The dark, glossy top of a toy dinosaur's face is yours: it covers snout and brow between the white cheeks. Measure (y, z) from the jaw's hinge, y rearward; x = 0 is the middle.

The cheeks' upper edge runs through (-59, 9), (-50, 16.5), (-29.5, 26.4), (-14.5, 24) and (-0.5, 29) when carried on to x = 0, and falls outward from there by 5 degrees. Behind, the skull's front edge climbs from (-0.8, 14) to (3, 45). Two screws, 2.6 mm, cross the head at (-51.4, 5.8) and (-4.6, 14). Around each, the head's two halves leave a gap of 1.4 mm at x = 0, open from above.

Two eye lenses fill the sides below a line through (-28.5, 22.6), (-15.3, 30.8) and (1.5, 33.6). They are joined through the middle by a 2.2 mm pin at (-4, 30), between stems that end at x ±0.88.

It is dropped in from above as the last piece of the head, and a child must not be able to pull it off. Yearly need: 100,000.

Black ABS from a polished mould gives the gloss without paint. The mould opens upward, as the visor is also fitted, and the wall is nominally 1.6 mm: about 1.4 mm on the steep faces and 1.8 mm on top of the brow.

The lower edge follows cheeks and skull with a gap of 0.12 mm, so the three colours meet in fine lines. The openings for the lenses are cut to their outline.

Two lugs hang from the roof on the middle plane. They are 1.2 mm thick at their free ends and grow upward with 0.6 degrees of draft. At the screws they are about 1.3 mm, which enters the 1.4 mm gap. The head's own screws pass through them in 2.9 mm holes, so no screw shows in the visor, and it can't be pulled off without taking them out.

Where the lugs meet the roof they have grown to about 1.8 mm in front and 1.95 mm behind, more than the wall above them, and leave sink marks that would spoil a polished face. So the roof has a sunk panel mark with a matt floor over each lug, 3 mm wide, 10 mm long and 0.5 to 0.6 mm deep, to hide them. Under the marks the roof is still about 1.0 mm thick in front and 1.25 mm behind. The rear mark runs 0.9 mm over the crest of the brow, because its lug ends only 0.3 mm short of that.

The rear lug also serves the eyes. At z 30 it has grown to 1.6 mm, which fits between the lenses' stems, and a 2.4 mm hole passes their pin. All three holes run along x, and one slide carries their pins.

The part in build123d (millimetres):

```python
"""Visor."""

import math
from functools import cache
from build123d import *

def tan(degrees):
    return math.tan(math.radians(degrees))


def both(half):
    """A half outline and its mirror image; corners are (a, b) or (a, b, radius)."""
    return half + [(-p[0], *p[1:]) for p in reversed(half) if p[0]]


def oblong(a0, a1, b0, b1, radius=0):
    return [(a0, b0, radius), (a1, b0, radius), (a1, b1, radius), (a0, b1, radius)]


WALL, DRAFT, RIB_DRAFT = 1.6, 1.0, 0.6
SEAM = 0.12
RELIEF = 0.5  # depth of panel marks
CLEAR_D = 2.9
LEDGE_DRAFT = 5
CHEEK = [(-70, 7.8), (-59, 9, 6), (-50, 16.5, 12), (-29.5, 26.4, 2), (-14.5, 24, 2), (-0.5, 29, 2), (10, 27.5, 6), (20, 18, 8), (27, 8, 10), (25, -15),
         (-70, -15)]
SKULL = [(0, [(-0.8, 14), (3, 45.2, 1), (13, 44.2, 3), (24.5, 25, 6), (24.5, 9)]), (12.5, [(-0.5, 14), (4.5, 44.6, 1), (12.5, 43.2, 3), (23, 25, 6), (23, 9)]),
         (18.5, [(-0.6, 14), (5, 41.2, 1), (11.5, 40.2, 3), (21, 24.5, 6), (21, 9)]),
         (24.4, [(-1.6, 14), (5.3, 34.6, 1), (9.8, 34.4, 3), (18.5, 24, 6), (19, 9)])]
HEAD_SCREWS = [(-51.4, 5.8), (-4.6, 14), (11, 30)]
SNOUT_ROWS = [  # y, half width at the foot, half width and height of the shoulder, crown
    (-62.5, 9.3, 7.2, 26, 27.2), (-56, 12.6, 8.8, 28, 30), (-49, 16, 10.5, 29.8, 32.8), (-40, 18.6, 12.8, 31, 35.6), (-31, 20.2, 15.3, 31.3, 38),
    (-22, 21, 16, 31.4, 39)]
BROW_ROWS = [  # y, half width at the foot, half width and height of the temple, half width and height of the top
    (-36, 16.8, 13.5, 28.5, 9.8, 32), (-30, 19.6, 16.8, 30.6, 10.3, 36.4), (-18.6, 21, 18.3, 35, 11.2, 45.5), (-0.5, 23.6, 21.6, 36.4, 11.4, 48.4),
    (7, 23.6, 21.6, 35, 12.5, 42)]
EYE = [(-28.5, 22.6), (-15.3, 30.8), (1.5, 33.6), (9, 33.6), (9, 2), (-28.5, 2)]
EYE_STEM = (-4, 30)
EYE_PIN_D = 2.2
CUT = Mode.SUBTRACT


def SIDE(y, z, x):
    return Vector(x, y, z)


def FRONT(x, z, y):
    return Vector(x, y, z)


def PLAN(x, y, z):
    return Vector(x, y, z)


def inset(corners, by):
    """The outline moved inward, with its corner radii."""
    ring = [Vector(*p[:2]) for p in corners]
    hand = math.copysign(1, sum(a.cross(b).Z for a, b in zip(ring, ring[1:] + ring[:1])))
    moved = []
    for k, p in enumerate(corners):
        a, b = (ring[k] - ring[k - 1]).normalized(), (ring[(k + 1) % len(ring)] - ring[k]).normalized()
        q = ring[k] + Vector(-a.Y - b.Y, a.X + b.X) * (hand * by / (1 + a.dot(b)))
        radius = max(p[2] - by * math.copysign(1, hand * a.cross(b).Z), 0.2) if p[2:] and p[2] else 0
        moved.append((q.X, q.Y, radius))
    return moved


def outline(view, height, corners):
    """A closed wire of lines and corner arcs."""
    ring, edges, spans = [view(*p[:2], height) for p in corners], [], []
    for k, p in enumerate(corners):
        here, a, b = ring[k], ring[k - 1] - ring[k], ring[(k + 1) % len(ring)] - ring[k]
        if p[2:] and p[2]:
            half = math.radians(a.get_angle(b)) / 2
            leg = min(p[2] / math.tan(half), 0.47 * a.length, 0.47 * b.length)
            a, b = a.normalized(), b.normalized()
            crown = here + (a + b).normalized() * (leg * (1 - math.sin(half)) / math.cos(half))
            spans.append((here + a * leg, crown, here + b * leg))
        else:
            spans.append((here,))
    for span, after in zip(spans, spans[1:] + spans[:1]):
        edges += [Edge.make_three_point_arc(*span)] if len(span) == 3 else []
        edges.append(Edge.make_line(span[-1], after[0]))
    return Wire(edges)


def stack(view, *levels, smooth=False):
    """A loft through (height, outline) levels."""
    return Solid.make_loft([outline(view, *level) for level in levels], ruled=not smooth)


def pad(view, corners, start, end, draft=DRAFT):
    """An extrusion that narrows from start to end."""
    return stack(view, (start, inset(corners, 0)), (end, inset(corners, abs(end - start) * tan(draft))))


def peg(view, at, d, start, end, draft=RIB_DRAFT):
    """A pin or hole, d across at start, that narrows toward end."""
    a, b = view(*at[:2], start), view(*at[:2], end)
    plane, length = Plane(a, z_dir=b - a), (b - a).length
    if not draft:
        return Solid.make_cylinder(d / 2, length, plane)
    return Solid.make_cone(d / 2, d / 2 - length * tan(draft), length, plane)


def rib(view, corners, start, end):
    """A rib, given by its outline at its free end."""
    return pad(view, inset(corners, -abs(end - start) * tan(RIB_DRAFT)), start, end, RIB_DRAFT)


def twin(shape):
    return [shape, shape.mirror(Plane.YZ)]


def ledge_body(by=0.0):
    return pad(SIDE, inset(CHEEK, by), 0, 31, LEDGE_DRAFT)


@cache
def skull_body(by=0.0):
    return stack(SIDE, *((x - by * (0, 0.3, 0.6, 1)[k], inset(corners, by)) for k, (x, corners) in enumerate(SKULL)))


@cache
def visor_body(by=0.0):
    def snout(y, foot, half, high, crown):
        return y, inset(both([(foot, 4), (half, high, 2.5), (0, crown, 60)]), by)

    def brow(y, foot, half, high, top_half, top):
        return y, inset(both([(foot, 15), (half, high, 1.5), (top_half, top, 1.2)]), by * 1.15)
    nose = pad(SIDE, inset([(-62.3, 0), (-59.3, 34), (-59, 60), (20, 60), (20, -10), (-62.3, -10)], by), -30, 30, 0)
    return (stack(FRONT, *(snout(*row) for row in SNOUT_ROWS), smooth=True) & nose) + stack(FRONT, *(brow(*row) for row in BROW_ROWS))


def visor_holes():
    return [(at, CLEAR_D) for at in HEAD_SCREWS[:2]] + [(EYE_STEM, EYE_PIN_D + 0.2)]


with BuildPart() as visor:
    add(visor_body())
    add(visor_body(WALL), mode=CUT)
    add([*twin(ledge_body(-SEAM)), *twin(skull_body(-SEAM)), pad(SIDE, EYE, -40, 40, 0)], mode=CUT)
    room = visor_body(WALL / 2) + pad(SIDE, oblong(-57, 0, 0, 22), -3, 3, 0)
    for (y, z), half in zip(HEAD_SCREWS[:2], (3.6, 3.4)):  # lugs that the head's screws pass through
        add(rib(PLAN, oblong(-0.6, 0.6, y - half, y + half), z + 34, z - 4.1) & room)
    for (y, _), low in zip(HEAD_SCREWS[:2], (27, 45)):  # panel marks with matt floors, which hide the lugs' sink marks
        add(rib(PLAN, oblong(-1.5, 1.5, y - 5, y + 5), 50, low) - visor_body(RELIEF), mode=CUT)
    add([peg(SIDE, at, d, -3, 3, 0) for at, d in visor_holes()], mode=CUT)

result = visor.part
```
